A folded stool hangs from the shoulder on a webbing strap, and users of different height want to set its length. This fitting does that. 50,000 a year.

- Webbing: 20 mm wide, 1 mm thick.
- One end of the webbing is looped round the fitting and sewn to itself. The running part of the same strap passes through the fitting over that loop, so two layers lie in each passage.
- It must hold its setting under a snatch of 100 N, yet slip when tilted by hand, without tools.
- It lies against clothing and bare skin.
- Outdoors, wet or dry, -10 to 40 °C.

Friction alone can hold the setting if the webbing is bent sharply enough. The fitting is a flat plate with two slots and a bar between them. The slots are only 3.5 mm wide for two layers of 1 mm, so the webbing wraps steeply round the middle bar and grips. Tilting the plate eases the wrap.

Each slot is 22 mm long, 2 mm more than the webbing's width. The middle bar is 4 mm square. If it took the whole 100 N over a 22 mm span, it would see about 31 MPa, which glass-filled nylon carries even when moist. The outer bars are 6 mm wide, and the plate measures 23 × 30 mm.

All edges are rounded to 1.2 mm, for the webbing and for the skin. PA6-GF30 is moulded flat, with the tool parted in the middle plane, so no side cores are needed.

The model, in OpenSCAD:

```openscad
// Strap slider.

$fn = 96;

WEB_W = 20;
// for standard 20 mm webbing
BAR = 4;
BAR_EDGE = 1.2;
WEB_SLOT = WEB_W + 2;
WEB_SLOT_R = 1.5;
// narrow gaps wrap the webbing steeply, so that it stays set
SLIDER_L = 23;
SLIDER_GAP = 3.5;

SLOT_FN = 48;
EDGE_STEPS = 8;
eps = 0.1;

// [corner radius, z] from bottom to top; side = -1 rounds inwards, 1 flares outwards
function edge_sections(height, r, edge, side) = [
    for (s = [-1, 1], i = [0 : EDGE_STEPS])
        let (a = 90 * (s < 0 ? EDGE_STEPS - i : i) / EDGE_STEPS)
        [r + side * edge * (1 - cos(a)), s * (height / 2 - edge * (1 - sin(a)))]
];

// skin over rounded rectangles that share corner centres at +-cx, +-cy
module loft(cx, cy, sections) {
    steps = ceil($fn / 4);
    n = 4 * (steps + 1);
    last = len(sections) - 1;
    signs = [[1, 1], [-1, 1], [-1, -1], [1, -1]];

    points = [
        for (s = sections, q = [0 : 3], i = [0 : steps])
            let (a = 90 * (q + i / steps))
            [signs[q][0] * cx + s[0] * cos(a), signs[q][1] * cy + s[0] * sin(a), s[1]]
    ];
    sides = [
        for (k = [0 : last - 1], j = [0 : n - 1])
            let (a = k * n + j, b = k * n + (j + 1) % n)
            each [[a, a + n, b + n], [a, b + n, b]]
    ];
    bottom = [for (j = [0 : n - 1]) j];
    top = [for (j = [0 : n - 1]) last * n + n - 1 - j];

    polyhedron(points = points, faces = concat([bottom], sides, [top]));
}

module slot(length, width, height, r, edge) {
    loft(length / 2 - r, width / 2 - r, concat(
        [[r + edge, -height / 2 - eps]],
        edge_sections(height, r, edge, 1),
        [[r + edge, height / 2 + eps]]
    ));
}

module slots() {
    for (x = [-1, 1])
        translate([x * (SLIDER_GAP + BAR) / 2, 0, 0])
            slot(SLIDER_GAP, WEB_SLOT, BAR, WEB_SLOT_R, BAR_EDGE, $fn = SLOT_FN);
}

module plate(length, width, height, r, edge) {
    loft(length / 2 - r, width / 2 - r, edge_sections(height, r, edge, -1));
}

module slider() {
    difference() {
        plate(SLIDER_L, WEB_SLOT + 2 * BAR, BAR, WEB_SLOT_R + BAR, BAR_EDGE);
        slots();
    }
}

slider();
```
